Between the rod's shoulder and the piston of a small air cylinder lies a brittle ring magnet that must carry no load. This part covers it and supports a soft cushion on its other side.

Datum: the end of the piston's hub.
- Hub: 12.9 mm across, chamfered to 12.3 mm. Its end face has a recess 10.9 mm across.
- Magnet: 17 mm outside, ends 0.1 mm below the datum.
- Rod: a stub of 8.98 mm passes through. Its shoulder is 11.97 mm across with a 0.3 mm edge chamfer, and the corner has a 0.4 mm radius.
- Cushion: 16.6 mm outside, pressed on with up to 327 N between 13.6 and 16.6 mm diameter.
- Surrounding bore: 17.8 mm, in which the assembly slides.
- A screw clamps rod, this part and piston together with 2,500 N.

Up to 2 mm of length is available. 4,000 are needed each year.

The clamp force passes straight through, so plastic would creep and loosen the screw. I turn the disc from 6061-T6 bar, ream it, and face the parted side.

It is 17 mm across, which covers the magnet, backs the whole cushion and clears the 17.8 mm bore by 0.4 mm a side. The 9 mm bore centres it on the stub. On the shoulder side a 45 degree countersink to 10 mm clears the rod's corner radius, so the disc seats flat.

That leaves a ring from 10 to 11.37 mm under the shoulder, 23 mm². The clamp presses there with 2,500 / 23 = 109 MPa, well below the alloy's yield of about 275.

Thickness is 1.5 mm. The cushion's 327 N acts about 1.4 mm outside the hub's support and bends the rim with some 32 MPa, so the rim stays off the magnet.

CAD program (CadQuery, mm):

```python
"""Piston disc. Covers the magnet and backs the front cushion. The countersink clears the radius at the rod's shoulder."""

import cadquery as cq

STUB_D = 9
MAGNET_D = 17
DISC_D, DISC_T, DISC_SINK = MAGNET_D, 1.5, 0.5
PISTON_EDGE = 0.2

disc = (
    cq.Workplane("XY")
    .circle(DISC_D / 2)
    .extrude(DISC_T)
    .faces(">Z")
    .edges()
    .chamfer(PISTON_EDGE)
    .faces(">Z")
    .workplane(origin=(0, 0, DISC_T))
    .cskHole(STUB_D, STUB_D + 2 * DISC_SINK, 90)
)

result = disc
```
